- Closes the back of a show robot's waist, between the pelvis and chest covers.
- Datum: the spine's axis, x forward; heights from the floor.
- Spine: 40 x 40 aluminium slot profile, upright. The cover is held by it alone.
- Below: pelvis cover, top edge at 1,065, 324 wide, 90 behind the axis.
- Above: chest cover, lower edge at 1,169, 270 wide, 90 behind the axis.
- In front: the other half, with pilots for two 4.2 mm tapping screws, 34 mm each side of the axis at height 1,120.
- Supply leads of 6.5 mm climb on both sides, about 84 mm out, and shift by up to 25 mm.
- No load but handling. Ten a year, painted, indoors.

This cover is a short band, so one grip on the spine is enough. At 1,120 a 3 mm rib crosses the inside and thickens to a 24 mm high pad round the profile. The pad bears on the spine's rear face. At the sides it has 0.2 mm of room, so only the screws' direction clamps. The seam is set back 0.4 mm to leave them travel.

The rib would block the supply leads. A 56 mm hole on each side, shared with the front half, lets them pass with room to shift.

The band runs from 1,066 to 1,168, leaving 1 mm to each neighbour. It narrows from 322 to 278 mm, to lead from the pelvis to the chest. Screw heads lie in 9 mm tunnels from the back.

Sintering PA12 makes the 2.5 mm skin, rib and tunnels together, with no tool to pay for over ten pieces.

CAD program (build123d, mm):

```python
"""Hip rear. x = 0 lies 8 mm behind the spine's axis; z is the height from the floor."""

import math
from functools import cache
from build123d import *

BOTH = (1, -1)
FORMING = {2.2: (1.7, 2.6, 5), 2.9: (2.3, 3.3, 6.2), 4.2: (3.3, 4.7, 9)}  # thread-forming screw: pilot, clearance, room for its head
WALL, SEAM, CLAM_SEAT = 2.5, 0.8, 4.5  # printed armour; the gap between halves that clamp on a post; from their seam to the screws' heads
SPINE = 40
SPINE_X = 8
HIP = [(1066, (94, 40), (57, 161), (-50, 161), (-85, 96)), (1115, (95, 42), (56, 155), (-50, 155), (-85, 93)), (1168, (96, 44), (52, 139), (-47, 139), (-83, 86))]
BUCKLE = [(26, 1037), (36, 1110), (52, 1162)]
HIP_GROOVES = (1084, 1104, 1124)
GROOVE = 1
TRUNK_BLEND = (0.1, 0.34, 0.35, 0.35)
HIP_SPOTS = [(s * 34, 1120) for s in BOTH]
RIB_WAY = (84, 56)  # cable way in the trunk's ribs: its place across, and its size
X, Y, Z = Vector(1, 0, 0), Vector(0, 1, 0), Vector(0, 0, 1)
ABOVE = (Align.CENTER, Align.CENTER, Align.MIN)
CUT = Mode.SUBTRACT


def at(point, way=Z, across=None):
    """A place whose z points along way."""
    way = Vector(way)
    return Plane(point, x_dir=across or (X if abs(way.normalized().X) < 0.9 else Y), z_dir=way).location


def polar(r, angle):
    return r * math.cos(math.radians(angle)), r * math.sin(math.radians(angle))


def symmetric(half):
    return [*half, *((-u, v) for u, v in reversed(half))]


def boss(points, way, d, length, mode=Mode.ADD):
    with Locations(*(at(p, way) for p in points)):
        Cylinder(d / 2, length, align=ABOVE, mode=mode)


def bore(points, way, d, depth):
    boss(points, way, d, depth, CUT)


def block(xs, ys, zs, mode=Mode.ADD):
    with Locations(tuple(sum(v) / 2 for v in (xs, ys, zs))):
        Box(*(abs(b - a) for a, b in (xs, ys, zs)), mode=mode)


def prism(plane, shape, low, high, mode=Mode.ADD):
    """A sketch on a plane, drawn out from low to high along the plane's normal."""
    extrude(plane.offset(low) * shape, amount=high - low, dir=plane.z_dir, mode=mode)


def belt(circles):
    """The outline that a cord takes round circles (x, y, radius), given anticlockwise."""
    leaves = []
    for (x0, y0, r0), (x1, y1, r1) in zip(circles, [*circles[1:], circles[0]]):
        leaves.append(math.degrees(math.atan2(y1 - y0, x1 - x0) - math.acos((r0 - r1) / math.hypot(x1 - x0, y1 - y0))))
    edges = []
    for k, (x, y, r) in enumerate(circles):
        start, sweep = leaves[k - 1], (leaves[k] - leaves[k - 1]) % 360
        a, m, b = (Vector(x, y) + Vector(polar(r, start + sweep * t)) for t in (0, 0.5, 1))
        nx, ny, nr = circles[(k + 1) % len(circles)]
        edges += [Edge.make_three_point_arc(a, m, b), Edge.make_line(b, Vector(nx, ny) + Vector(polar(nr, leaves[k])))]
    return Face(Wire(edges))


def blended(corners, blend, z=0):
    """A closed section through corners. blend: the share of each side that a corner takes up; None for one smooth curve."""
    points = [Vector(x, y, z) for x, y in corners]
    if blend is None:
        return Wire([Edge.make_spline(points, periodic=True, parameters=list(range(len(points) + 1)))])
    shares = blend if isinstance(blend, list) else [blend] * len(points)
    arcs = [(p + (points[k - 1] - p) * s, p, p + (points[(k + 1) % len(points)] - p) * s) for k, (p, s) in enumerate(zip(points, shares))]
    return Wire([e for a, b in zip(arcs, [*arcs[1:], arcs[0]]) for e in (Edge.make_bezier(*a), Edge.make_line(a[2], b[0]))])


def even(rows, count):
    """Rows of numbers at even steps, on curves that pass through the given ones and never overshoot."""
    steps = [math.hypot(b[0] - a[0], max(abs(v - u) for u, v in zip(a[1:], b[1:]))) for a, b in zip(rows, rows[1:])]
    rates = [[(v - u) / h for u, v in zip(a, b)] for a, b, h in zip(rows, rows[1:], steps)]
    slopes = [rates[0], *([2 * p * q / (p + q) if p * q > 0 else 0 for p, q in zip(a, b)] for a, b in zip(rates, rates[1:])), rates[-1]]
    out = []
    for i in range(count):
        s, k = i * sum(steps) / (count - 1), 0
        while k < len(steps) - 1 and s > steps[k]:
            s, k = s - steps[k], k + 1
        t, h = s / steps[k], steps[k]
        out.append([(1 + 2 * t) * (1 - t) ** 2 * a + t * (1 - t) ** 2 * h * p + t * t * (3 - 2 * t) * b + t * t * (t - 1) * h * q for a, b, p, q in zip(rows[k], rows[k + 1], slopes[k], slopes[k + 1])])
    return out


def inset(corners, by):
    """An anticlockwise outline with every side moved inward."""
    points, out = [Vector(p) for p in corners], []
    for k, p in enumerate(points):
        a, b = (Z.cross(d.normalized()) for d in (p - points[k - 1], points[(k + 1) % len(points)] - p))
        q = p + (a + b) * (by / (1 + a.dot(b)))
        out.append((q.X, q.Y))
    return out


def hull(rows, blend, wall=0, ruled=False, ends=(-1, 1), plane=Plane.XY):
    """A body lofted through rows, the same on both sides of y = 0. With wall: the room inside it, whose ends are moved by ends."""
    flat = [[z, *(v for corner in corners for v in corner)] for z, *corners in rows]
    flat, wires = flat if ruled else even(flat, 7), []
    for k, (z, *values) in enumerate(flat):
        half = list(zip(values[::2], values[1::2]))
        corners = half + [(x, -y) for x, y in reversed(half)]
        z += bool(wall) * (ends[0] if k == 0 else ends[1] if k == len(flat) - 1 else 0)
        wires.append(plane * blended(inset(corners, wall) if wall else corners, [*blend, *reversed(blend)], z))
    return Solid.make_loft(wires, ruled)


def clamshell_bosses(x, spots, screw, ahead=150):
    """Cut from a shell's room: the bosses that join its halves."""
    bore([(x + ahead, y, z) for y, z in spots], -X, FORMING[screw][2] + 3.2, 300)


def clamshell_holes(x, spots, screw):
    pilot, clear, head = FORMING[screw]
    bore([(x, y, z) for y, z in spots], X, pilot, 6 * screw - 8)
    bore([(x, y, z) for y, z in spots], -X, clear, CLAM_SEAT + 1)
    bore([(x - CLAM_SEAT, y, z) for y, z in spots], -X, head, 200)


def score(cores, plane, lines, low, high, width=6):
    """Grooves in a shell, along lines that are drawn on a plane. They go down to the cores."""
    with BuildPart() as slabs:
        for a, b in lines:
            prism(plane, belt([(*a, width / 2), (*b, width / 2)]), low, high)
        for core in cores:
            add(core, mode=CUT)
    add(slabs.part, mode=CUT)


def both_sides(lines):
    return [((s * a, b), (s * c, d)) for s in BOTH for a, b, c, d in lines]


def spine_saddle(z):
    """Cut from a shell's room: a rib that grips the spine."""
    block((-150, 150), (-200, 200), (z - 1.5, z + 1.5), CUT)
    block((SPINE_X - 24, SPINE_X + 24), (-30, 30), (z - 12, z + 12), CUT)


def spine_way(z):
    block((SPINE_X - SPINE / 2, SPINE_X + SPINE / 2), (-SPINE / 2 - 0.2, SPINE / 2 + 0.2), (z - 13, z + 13), CUT)
    bore([(SPINE_X, s * RIB_WAY[0], z - 2) for s in BOTH], Z, RIB_WAY[1], 4)


@cache
def hip():
    with BuildPart() as room:
        add(hull(HIP, TRUNK_BLEND, WALL))
        spine_saddle(HIP_SPOTS[0][1])
        clamshell_bosses(SPINE_X, HIP_SPOTS, 4.2, 19)
    with BuildPart() as part:
        add(hull(HIP, TRUNK_BLEND))
        buckle = symmetric(BUCKLE)
        add(Solid.make_loft([Plane.YZ * blended(c, 0.08, x) for c, x in ((buckle, 90), (buckle, 98), (inset(buckle, 6), 105))], True))
        add(room.part, mode=CUT)
        spine_way(HIP_SPOTS[0][1])
        clamshell_holes(SPINE_X, HIP_SPOTS, 4.2)
        score([hull(HIP, TRUNK_BLEND, GROOVE)], Plane.YZ, both_sides([(58, z, 128, z + 22) for z in HIP_GROOVES]), 30, 120)
    return part.part


whole = hip()
x = SPINE_X
side = -1
gap = SEAM

with BuildPart() as part:
    add(whole)
    split(bisect_by=Plane.YZ.offset(x + side * gap / 2), keep=Keep.TOP if side > 0 else Keep.BOTTOM)

result = part.part
```
